If a robot's shoulder overruns, this part on the arm's underside must strike one of two fixed aluminium buffers and stop it at 135.2° either way. The buffers' faces lie on radial lines 163.7° either side of straight ahead; each face spans radii of 75.5 to 92.5 mm and heights of 2 to 12 mm below the arm. A crash brings about 50 kN at 84 mm radius. The arm's aluminium wall is 9 mm thick and offers a 20 mm reamed hole at that radius, straight ahead, and two M8 threads on the same radius at 18° either side. The fixed deck lies 28 mm below the arm. One is needed per robot, 300 a year, for dry indoor use.

The angle between buffer and stop position fixes the striking faces: 163.7 - 135.2 = 28.5° either side of the middle. The dog is therefore an arc between radii of 72 and 96 mm, wider than the buffers, and 12 mm deep to cover their full height.

It is milled from 42CrMo4, bought quenched and tempered, so that the buffer gives way and not the dog.

A 20 mm boss, 8.5 mm long, carries the blow into the arm's wall. Its shear stress is 50,000 / 314 = 159 MPa. The blow's line passes 84 × (1 - cos 28.5°) = 10 mm beside the boss, so the two screws hold the dog against turning as well as tipping.

Their heads sink into 14 mm counterbores, 8.5 mm deep, and end 0.5 mm below the surface. The remaining 3.5 mm under each head lets a 12 mm screw use 8.5 mm of the wall.

The model, in build123d:

```python
"""Shoulder stop dog, drawn upside down: z = 0 lies on the arm's underside and +z points down. The shoulder's axis is at x = y = 0; +x is straight ahead."""

import math
from collections import namedtuple
from build123d import *

UP = (0, 0, 1)
DOWN = (0, 0, -1)
PITCH = {2.5: 0.45, 3: 0.5, 4: 0.7, 5: 0.8, 6: 1, 8: 1.25, 10: 1.5, 12: 1.75}  # ISO 261 coarse
CORE = {2.5: 2.05, 3: 2.5, 4: 3.3, 5: 4.2, 6: 5, 8: 6.8, 10: 8.5, 12: 10.2}  # tap drills
CLEAR = {2.5: 2.9, 3: 3.4, 4: 4.5, 5: 5.5, 6: 6.6, 8: 9, 10: 11}  # ISO 273 medium
DRILL_POINT = 140
PLAY = 0.04
Holes = namedtuple("Holes", "kind d points way depth through", defaults=[False])  # kind: drill, tap, ream or flat (a counterbore)


class Radius(float):
    """The size of a square outside corner of a turned profile that is rounded instead of chamfered."""


def ring(pcd, count, start=0.0, x=0.0):
    return [(x + pcd / 2 * math.cos(a), pcd / 2 * math.sin(a)) for a in (math.radians(start + 360 * k / count) for k in range(count))]


def pairs(*points):
    """Each (x, y) on both sides of the middle plane."""
    return [(x, side * y) for x, y in points for side in ((-1, 1) if y else (1,))]


def level(points, z):
    return [(x, y, z) for x, y in points]


def tangents(circles):
    """Direction of the outward normal on each straight of a line drawn anticlockwise round circles (x, y, r); r < 0 is a hollow curve."""
    return [math.atan2(b[1] - a[1], b[0] - a[0]) - math.acos((a[2] - b[2]) / math.dist(a[:2], b[:2])) for a, b in zip(circles, circles[1:] + circles[:1])]


Stop = namedtuple("Stop", "r wide face high boss screw_angle screw_long buffer")  # the dog: middle radius, width, angle of its faces, height, boss; its screws; the buffer's length
SHOULDER_STOP = Stop(84, 24, 28.5, 12, 20, 18, 12, 17)
DOG_BOSS_LONG = 8.5


def outline(circles, z=0.0, grow=0.0):
    """The face inside the line round the circles, at height z, larger all round by grow."""
    if len(circles) == 1:
        return Face(Wire.make_circle(circles[0][2] + grow, Plane((*circles[0][:2], z))))
    normals, edges = tangents(circles), []
    on = lambda c, a: (c[0] + (c[2] + grow) * math.cos(a), c[1] + (c[2] + grow) * math.sin(a), z)
    for k, c in enumerate(circles):
        before, after = normals[k - 1], normals[k]
        turn = (after - before) % math.tau - math.tau * (c[2] < 0)
        edges += [Edge.make_three_point_arc(on(c, before), on(c, before + turn / 2), on(c, after)), Edge.make_line(on(c, after), on(circles[(k + 1) % len(circles)], after))]
    return Face(Wire(edges))


def disc(d, x=0.0, y=0.0):
    return [(x, y, d / 2)]


def at_height(shape, z):
    return [e for e in shape.edges() if abs(e.position_at(0).Z - z) < 0.01 and abs(e.position_at(0.5).Z - z) < 0.01]


def pad(circles, z0, z1, grow=0.0, mode=Mode.ADD):
    extrude(outline(circles, z0, grow), amount=abs(z1 - z0), dir=(0, 0, z1 - z0), mode=mode)


def corners(profile):
    """The points (r, z) of a profile whose corners may carry a third number, their chamfer or Radius."""
    points = []
    for before, point, after in zip(profile[-1:] + profile[:-1], profile, profile[1:] + profile[:1]):
        ways = [tuple((q - p) / math.dist(point[:2], other[:2]) for p, q in zip(point[:2], other)) for other in (before, after)]
        points += [(point[0] + point[2] * r, point[1] + point[2] * z) for r, z in ways] if len(point) > 2 else [point]
    return points


def half_section(profile):
    rounded = [point for point in profile if isinstance(point[-1], Radius)]
    face = Face(Wire.make_polygon([(r, 0, z) for r, z in corners([point[:2] if point in rounded else point for point in profile])]))
    for r, z, size in rounded:
        face = face.fillet_2d(size, [face.vertices().sort_by_distance((r, 0, z))[0]])
    return face


def facing(point, way):
    """The place at a point whose z runs along way."""
    return Plane(point, x_dir=(0, 1, 0) if abs(way[2]) < 0.5 and abs(way[1]) < 1e-9 else (1, 0, 0) if abs(way[2]) > 0.5 or abs(way[0]) < 1e-9 else (0, 0, 1), z_dir=way).location


def sink(*hole_sets):
    """Cuts holes. A blind thread is drilled three pitches deeper, a blind reamed hole 1.5 deeper; both end in the drill's point."""
    tools = []
    for holes in hole_sets:
        r, deep = holes.d / 2, holes.depth
        pilot, extra = (CORE[holes.d] / 2, 3 * PITCH[holes.d]) if holes.kind == "tap" else (r - 0.1, 1.5) if holes.kind == "ream" else (r, 0)
        tip = pilot / math.tan(math.radians(DRILL_POINT / 2))
        end = [(0, deep)] if holes.through or holes.kind == "flat" else [(pilot, deep), (pilot, deep + extra)] * bool(extra) + [(0, deep + extra + tip)]
        tool = Solid.revolve(half_section([(0, 0), (r, 0), (r, deep), *end]), 360, Axis.Z)
        tools += [facing(point, holes.way) * tool for point in holes.points]
    add(tools, mode=Mode.SUBTRACT)


def dog_plan(stop):
    inner, outer = ([(r * math.cos(a), r * math.sin(a)) for a in map(math.radians, (-stop.face, 0, stop.face))] for r in (stop.r - stop.wide / 2, stop.r + stop.wide / 2))
    plan = Face(Wire([Edge.make_line(inner[0], outer[0]), Edge.make_three_point_arc(*outer), Edge.make_line(outer[2], inner[2]), Edge.make_three_point_arc(*inner[::-1])]))
    return plan.fillet_2d(1, plan.vertices())


def dog_screws(stop):
    return pairs(*ring(2 * stop.r, 1, stop.screw_angle))


def dog_seat(stop):
    return stop.screw_long - DOG_BOSS_LONG


def dog_holes(stop):
    return [Holes("drill", CLEAR[8], level(dog_screws(stop), 0), UP, stop.high, True), Holes("flat", 14, level(dog_screws(stop), stop.high), DOWN, stop.high - dog_seat(stop))]


stop = SHOULDER_STOP

with BuildPart() as dog:
    extrude(dog_plan(stop), amount=stop.high, dir=UP)
    pad(disc(stop.boss - PLAY, stop.r), 0, -DOG_BOSS_LONG)
    chamfer(at_height(dog.part, -DOG_BOSS_LONG), 0.5)
    sink(*dog_holes(stop))

result = dog.part
```
